Please design the gear that takes the motor's speed down first in a micro servo. It spins at up to 6,200 rpm on a fixed 0.8 mm steel pin, and friction matters: the motor gives only 0.4 mN m.

Measured from the gear floor:
- Motor pinion, nylon: 8 teeth, module 0.2, shift +0.3, nominally 3.5 mm away, from 0.80 to 2.55. The motor is glued in a pilot, so this distance varies by a few hundredths. Ratio 27 : 8.
- Driven wheel, nylon: 32 teeth, module 0.2, shift -0.35, 4.1 mm away on the other side, from 0.15 to 0.80. Ratio 32 : 9.
- On the driven wheel's axis a pinion of 2.28 mm diameter rises from 0.80.
- A further wheel on that axis starts at 2.55.
- Fixed collars, 1.4 mm across at 0.11 and 1.8 mm across at 2.34, limit the gear's float.

Teeth are at 25 degrees, greased. Torque here is 1.2 mN m at stall; volume is 500,000 a year.

The driven wheel lies lowest, so this gear works with its large wheel up and its small pinion down. The wheel then fits between the two wheels of the next axis: 1.25 mm thick, with 0.25 mm free on each side. Its tip radius of 2.84 mm passes the neighbouring pinion by 0.12 mm.

A motor glued slightly close must not bind the teeth. The wheel's teeth are thinned so that the mesh has 0.04 mm of backlash, and the roots leave 0.05 mm at the tips.

Acetal is the choice because both partners are nylon and sliding losses count here. The loads are light, about 1.3 N at the nine-tooth pinion. The gear is injection moulded in one piece, 2.15 mm high, with 0.04 mm of play at each collar and an 0.83 mm bore. The gate is sunk in a 0.5 mm well outside the collar's contact face.

CAD program (FreeCAD, mm):

```python
"""First gear, drawn upside down: Z = 0 is the wheel's flat face, which works uppermost, 2.30 above the gear floor."""

import math

import FreeCAD as App
import Part
from FreeCAD import Vector

PILOT_PLAY = 0.02  # on the diameter, where a pilot sets the centres of gears
CLEAR = 0.1  # between faces that must not bear on each other
FINE_LEAD_IN = 0.05
FLOOR_Z = -1.15
WORKING_DEPTH, TIP_CLEARANCE, ROOT_ROUND, BACKLASH = 1.9, 0.15, 0.45, 0.05  # in modules


class GearPair:
    def __init__(self, module, pinion, wheel, shift, addendum, backlash=BACKLASH, tip_clearance=TIP_CLEARANCE):
        self.module = module
        self.pinion = pinion
        self.wheel = wheel
        self.shift = shift
        self.addendum = addendum
        self.backlash = backlash
        self.tip_clearance = tip_clearance


MESH_1 = GearPair(0.2, 8, 27, 0.3, 0.9, backlash=0.2, tip_clearance=0.25)
MESH_2 = GearPair(0.2, 9, 32, 0.35, 0.85)
MESH_3 = GearPair(0.2, 9, 33, 0.35, 0.85)
MESH_4 = GearPair(0.3, 9, 19, 0.3, 0.95)
MESH_5 = GearPair(0.35, 7, 17, 0.25, 0.95)
PRESSURE_ANGLE = 25
SECOND_FACE = 0.65
FAST_FACE = 1.25
BORE_PLAY = 0.03
WHEEL_GAP = 0.25
FLOOR_GAP = 0.15
LEVEL_1 = FLOOR_Z + FLOOR_GAP  # undersides of the driven wheel and, at LEVEL_2, of this gear's wheel, as they work
LEVEL_2 = LEVEL_1 + SECOND_FACE + WHEEL_GAP
GATE_WELL_D, GATE_WELL_DEPTH, SHALLOW_WELL_DEPTH = 0.9, 0.5, 0.2
PIN_D = 0.8
COLLAR_D, FLOOR_COLLAR_D = 1.8, 1.4
THRUST_PAD_R = 1.1
THRUST_PAD_W = 0.7


def centres(mesh):
    return mesh.module * (mesh.pinion + mesh.wheel) / 2


def wheel_tip_r(mesh):
    return mesh.module * (mesh.wheel / 2 - mesh.shift + WORKING_DEPTH - mesh.addendum)


def pinion_root_r(mesh):
    return centres(mesh) - wheel_tip_r(mesh) - mesh.module * mesh.tip_clearance


def gate_well(mesh):
    """X and depth of the gate's well in the flat face of that mesh's wheel; it lies just outside the thrust face."""
    thrust_r = {
        MESH_1: COLLAR_D / 2,
        MESH_2: FLOOR_COLLAR_D / 2,
        MESH_3: THRUST_PAD_R + THRUST_PAD_W,
        MESH_4: pinion_root_r(MESH_3),
        MESH_5: pinion_root_r(MESH_4),
    }[mesh]
    return -(thrust_r + CLEAR + GATE_WELL_D / 2), SHALLOW_WELL_DEPTH if mesh == MESH_2 else GATE_WELL_DEPTH


def polar(r, angle):
    return Vector(r * math.cos(angle), r * math.sin(angle), 0)


def spline(points):
    curve = Part.BSplineCurve()
    curve.interpolate(points)
    return curve.toShape()


def gear_outline(mesh, teeth, shift, addendum, thinning, phase):
    """Involute teeth with round roots; the first stands phase pitches from +X."""
    module, alpha, pitch = mesh.module, math.radians(PRESSURE_ANGLE), math.tau / teeth
    r_pitch = module * teeth / 2
    r_base, r_tip = r_pitch * math.cos(alpha), r_pitch + module * (shift + addendum)
    r_root = r_tip - module * (WORKING_DEPTH + mesh.tip_clearance)
    half_at_base = (math.pi / 2 + 2 * shift * math.tan(alpha) - thinning) / teeth + math.tan(alpha) - alpha
    r_foot = r_root + ROOT_ROUND * module
    first, last = (math.sqrt(max(r / r_base, 1) ** 2 - 1) for r in (r_foot, r_tip))
    rolls = [first + (last - first) * k / 4 for k in range(5)]
    flank = [(r_base * math.hypot(1, roll), half_at_base - roll + math.atan(roll)) for roll in rolls]
    if r_foot < r_base:
        flank[0] = (r_foot, half_at_base)
    edges = []
    for k in range(teeth):
        middle = (k + phase) * pitch
        rising = [polar(r, middle - half) for r, half in flank]
        falling = [polar(r, middle + half) for r, half in reversed(flank)]
        edges += [
            spline(rising),
            Part.Arc(rising[-1], polar(r_tip, middle), falling[0]).toShape(),
            spline(falling),
            Part.Arc(falling[-1], polar(r_root, middle + pitch / 2), polar(r_foot, middle + pitch - flank[0][1])).toShape(),
        ]
    return Part.Face(Part.Wire(edges))


def pinion_outline(mesh):
    """A tooth points along +X."""
    return gear_outline(mesh, mesh.pinion, mesh.shift, mesh.addendum, BACKLASH / 2, 0)


def wheel_outline(mesh):
    """A gap points along +X."""
    return gear_outline(mesh, mesh.wheel, -mesh.shift, WORKING_DEPTH - mesh.addendum, mesh.backlash - BACKLASH / 2, 0.5)


def at_height(z, x=0.0):
    return Vector(x, 0, z)


def mouths(part, diameter, *heights):
    """The round edges of that diameter at those heights."""
    rounds = [e for e in part.Edges if isinstance(e.Curve, Part.Circle)]
    return [e for e in rounds if abs(2 * e.Curve.Radius - diameter) < 1e-3 and any(abs(e.Curve.Center.z - z) < 1e-3 for z in heights)]


driven = MESH_1
driving = MESH_2
face = FAST_FACE
height = LEVEL_2 + FAST_FACE - LEVEL_1
shaft_d = PIN_D
hub = 0.0

gear = wheel_outline(driven).extrude(at_height(face))
pinion = pinion_outline(driving).extrude(at_height(height - face - hub))
gear = gear.fuse(pinion.translated(at_height(face))).removeSplitter()
if hub:
    gear = gear.fuse(Part.makeCylinder(pinion_root_r(driving) - PILOT_PLAY, hub, at_height(height - hub))).removeSplitter()
gear = gear.cut(Part.makeCylinder((shaft_d + BORE_PLAY) / 2, height))
gear = gear.makeChamfer(FINE_LEAD_IN, mouths(gear, shaft_d + BORE_PLAY, 0, height))
well_x, well_depth = gate_well(driven)
gear = gear.cut(Part.makeCylinder(GATE_WELL_D / 2, well_depth, at_height(0, well_x)))

result = gear
Part.show(result)
```
